The cab of our grader model is a painted yellow zinc shell, open behind so that seat and glazing can go in. You design what closes it: rear window, air-conditioner box and two work lamps, in matching colour. 20,000 a year; no load reaches it.

x is forward from the frame hinge, z up from the deck. The opening runs from z 0.8, half width 6.4, to z 18.0, half width 7.4, with 0.6 corner radii. The glazing's rear pane stands at x 1.5 at z 2.2, x 1.4 at z 10.2 and x 0.4 at z 17.4.

The hinge rivet's tail, 3.5 across, lies just below deck level in an open well and should be hidden. The cab's floor, 0.8 thick, covers it forward of x 0.5. The engine hood's front face is at x −2.6, and the cab swings 16.3° each way in front of it. All in mm.

To match the cab under the same paint, this is a zinc die casting too. It is a plate 1.15 mm thick, cranked at z 10.2 so that it follows the glazing, 0.1 mm behind it. Its inside leans back to x 0.2 at z 18.0, which leaves 0.400 − 0.285 = 0.115 mm at the pane's top. At x 0.3 the gap there would close to 0.02 mm, and a coat of paint could make them touch. Round the sides it leaves about 0.1 mm to the opening for glue. There is no rebate, so the glue alone holds it, which is acceptable for a piece without load.

At the foot a cap 0.7 mm thick, thinning to 0.6, reaches back over the rivet's tail. Its end is rounded about the hinge and stops at x −2.3, so it clears the hood by 0.3 mm as the cab swings.

The window, 10.8 × 4.7 mm, goes straight through. Cover, lamps, rivet heads and hinges all stand on the outer face, so the die opens fore and aft. It parts along that face, and its front half reaches under the plate to the cap's root. The plate's rim therefore narrows forward, which also helps it into the opening; the window and the cap narrow backward. All three have 1° of draft, without which they would drag in the die. It takes at most 0.05 mm a side, at the cap's end (2.7 × tan 1° = 0.047).

The part in FreeCAD (millimetres):

```python
"""Cab back. Here the frame hinge is at x 10 and the deck at z 16.8; x runs forward, z up."""

import math

import FreeCAD as App
import Part
from FreeCAD import Vector

FIT = 0.1
DRAFT = 1  # degrees, along the die's opening
HINGE_X = 10.0
DECK_Z = (15.1, 16.8)
CAB_Y = (7.4, 8.4)
EAVES = 33.6
CAB_WALL = 1.0
FLOOR_Z = 17.6
CEILING = 34.8
KNEE_Z = 27.0
BACK_X, BACK_WALL = (11.4, 11.3, 10.2), 1.15  # inside of the back at floor, knee and ceiling


def outline(corners, x, inset, r):
    """A closed wire at x around convex (y, z) corners, counterclockwise; r rounds them before the inset."""
    points = [Vector(x, y, z) for y, z in corners]
    axis = Vector(1, 0, 0)
    depth, radius = (r, r - inset) if r else (inset, 0)
    turns = []
    for k, corner in enumerate(points):
        n1 = axis.cross(corner - points[k - 1]).normalize()
        n2 = axis.cross(points[(k + 1) % len(points)] - corner).normalize()
        inward = n1 + n2
        centre = corner + inward * (depth / (1 + n1.dot(n2)))
        inward.normalize()
        turns.append((centre - n1 * radius, centre - inward * radius, centre - n2 * radius))
    if not r:
        return Part.makePolygon([turn[0] for turn in turns + turns[:1]])
    edges = []
    for turn, following in zip(turns, turns[1:] + turns[:1]):
        edges.append(Part.Arc(*turn).toShape())
        edges.append(Part.LineSegment(turn[2], following[0]).toShape())
    return Part.Wire(edges)


def drafted(corners, start, end, r=0, draft=DRAFT):
    """A solid from start to end along x that narrows by the draft."""
    inset = abs(end - start) * math.tan(math.radians(draft))
    return Part.makeLoft([outline(corners, start, 0, r), outline(corners, end, inset, r)], True, True)


def round_end(solid, r):
    """Round the rim of the face that lies farthest toward -x."""
    end = min(solid.Faces, key=lambda f: f.CenterOfMass.x)
    return solid.makeFillet(r, end.Edges)


def pad(y0, y1, z0, z1, start, end, r=0, edge=0, draft=DRAFT):
    """A block that runs from start toward -x and narrows by the draft; r rounds its corners, edge rounds the rim at its end."""
    block = drafted([(y0, z0), (y1, z0), (y1, z1), (y0, z1)], start, end, r, draft)
    if edge:
        block = round_end(block, edge)
    return block


def bolts(spots, x, d=0.7):
    """Domed bolt heads at (y, z) that stand on a face which looks along -x."""
    return [
        round_end(Part.makeCylinder(d / 2, 0.15 + 0.4 * d, Vector(x + 0.15, y, z), Vector(-1, 0, 0)), 0.3 * d)
        for y, z in spots
    ]


def cab_at(sizes, z):
    """The cab's outer half width at a height."""
    return sizes[0] + (sizes[1] - sizes[0]) * (z - DECK_Z[1]) / (EAVES - DECK_Z[1])


def cab_section(z0, z1, inset):
    y0, y1 = (cab_at(CAB_Y, z) - inset for z in (z0, z1))
    return [(y0, z0), (y1, z1), (-y1, z1), (-y0, z0)]


def back_line(shift, low=FLOOR_Z, high=CEILING):
    """The cranked back of the cab, from below upward."""
    return [(x + shift, z) for x, z in zip(BACK_X, (low, KNEE_Z, high))]


face = BACK_X[0] - BACK_WALL
profile = [Vector(x, -10, z) for x, z in back_line(0) + back_line(-BACK_WALL)[::-1]]
back = Part.Face(Part.makePolygon(profile + profile[:1])).extrude(Vector(0, 20, 0))
rim_line = cab_section(FLOOR_Z + FIT, CEILING - 0.25, CAB_WALL + FIT + 0.03)  # room above for the gate's scar
section = drafted(rim_line, 9, 12, r=0.6)  # the plate's rim narrows forward
back = back.common(section)

# air-conditioner cover
cover = pad(-3.5, 3.5, 18.1, 25.9, face + 0.1, face - 0.9, r=0.8, edge=0.2, draft=20)
back = back.fuse(cover)

# cap over the frame's hinge
rim, under = HINGE_X - 2.3, DECK_Z[1] + FIT
plan = [Vector(x, y, under - 0.5) for x, y in [(10.4, -2.3), (rim, -2.2), (rim, 2.2), (10.4, 2.3)]]
cap = Part.Face(Part.makePolygon(plan + plan[:1])).extrude(Vector(0, 0, 1.7))
corners = [e for e in cap.Edges if e.BoundBox.ZLength > 1 and e.BoundBox.XMax < rim + 0.1]
cap = cap.makeFillet(2.1, corners)
cap = cap.common(pad(-3, 3, under, under + 0.7, 10.4, rim - 0.1))  # gives top and underside their draft
top = max(cap.Faces, key=lambda f: f.CenterOfMass.z)
cap = cap.makeFillet(0.25, top.Edges)
back = back.fuse(cap).fuse(pad(-1.9, 1.9, under + 0.3, 18.5, 10.4, 9.6))  # the cap's root

for y in (-3.6, 3.6):  # lamps
    back = back.fuse(pad(y - 1.2, y + 1.2, 33.1, 34.0, 10, 8.95, r=0.3, edge=0.12))

rivets = [(y, 18.4 + 1.5 * k) for y in (-4, 4) for k in range(6)] + [(y, 26.4) for y in (-2.4, -0.8, 0.8, 2.4)]
back = back.fuse(bolts(rivets, face - 0.04, 0.45))

for y in (-5.9, 5.9):  # hinges of the cover
    back = back.fuse(pad(y - 0.3, y + 0.3, 21.4, 22.8, face + 0.1, face - 0.4, r=0.25, edge=0.15))

back = back.cut(pad(-5.4, 5.4, 27.6, 32.3, BACK_X[1], 5, r=0.5))  # window, full size at the inner face

result = back.removeSplitter()
Part.show(result)
```
